We need the shaft that joins a drive wheel to its last gear in a household cleaning robot. Measure z outward from the gear case's inner face.

- The wheel's hub has a blind bore of 4.94 mm from z -16.5 to -7.7. It grips over its deepest 5.8 mm.
- The gear's bore is also 4.94 mm, from z 2 to 13.3, and grips over its outer 6 mm.
- Two oil-soaked bronze bushes carry the shaft: 6 mm bore from z -7 to -1, and 4 mm bore from z 14.1 to 18.1.

The shaft enters the inner bush from the gear's side; the wheel is pressed on afterwards. On a threshold one wheel may carry the whole robot, 28 N at z -10. Peak torque is 0.55 N m, at up to 85 rpm. Floors are damp and dusty. Both plastic hubs must hold without glue. We use 200,000 a year.

The bushes and the order of assembly give a stepped shaft, 34.5 mm long. At 200,000 a year, turning would waste metal and time, so I extrude it from C10C wire in two blows.

The wheel's seat is 5 mm across, so it passes through the 6 mm bush. The gear's seat is 5 mm too, and both are knurled to bite into the plastic. Between them the journal stands up to 5.96 mm. The wheel's blind bore stops on the shaft's end. The tip is 3.96 mm. Both journals are ground, for 0.04 mm of play in their bushes. Bare C10C would rust on damp floors, so the ground shaft is blackened and then sealed with a dry wax, as blackening alone hardly stops rust and oil could crack a tight plastic hub. The black layer adds only about 0.001 mm, and the bushes keep the journals oiled.

Torque rules: 16 x 550 / (π x 5³) = 22 MPa in the seats. The wheel's load acts 6 mm from the middle of the inner bush, and 28 x 6 = 168 N mm bends the journal at only 8 MPa. Mild steel has ample reserve for both. Small chamfers at the ends lead the shaft into hub and bush.

The part in FreeCAD (millimetres):

```python
"""Axle."""

import FreeCAD as App
import Part
from FreeCAD import Vector

THIN = 1.6
LEVEL = [THIN + 0.4, THIN + 3.3, THIN + 6.7]  # z of the gear stages' undersides, from the gear case's inner face
ARM_DEPTH = 12.2


def spin(corners):
    """Revolves a profile of (radius, z) about the upright."""
    points = [Vector(r, 0, z) for r, z in corners]
    face = Part.Face(Part.makePolygon(points + points[:1]))
    return face.revolve(Vector(0, 0, 0), Vector(0, 0, 1), 360)


AXLE_SEAT, AXLE_JOURNAL, AXLE_TIP, JOURNAL_PLAY = 5, 6, 4, 0.04
AXLE_Z = [-16.5, -7.7, LEVEL[0], THIN + ARM_DEPTH, THIN + ARM_DEPTH + 4.2]  # ends of wheel seat, journal, gear seat and tip


def axle_profile(journal=AXLE_JOURNAL - JOURNAL_PLAY, tip=AXLE_TIP - JOURNAL_PLAY):
    a, b, c, d, e = AXLE_Z
    r = AXLE_SEAT / 2
    return [(0, a), (r - 0.4, a), (r, a + 0.4), (r, b), (journal / 2, b + 0.5), (journal / 2, c - 0.5), (r, c), (r, d - 0.5), (tip / 2, d),
            (tip / 2, e - 0.3), (tip / 2 - 0.3, e), (0, e)]


axle = spin(axle_profile())  # both seats are knurled

result = axle
Part.show(result)
```
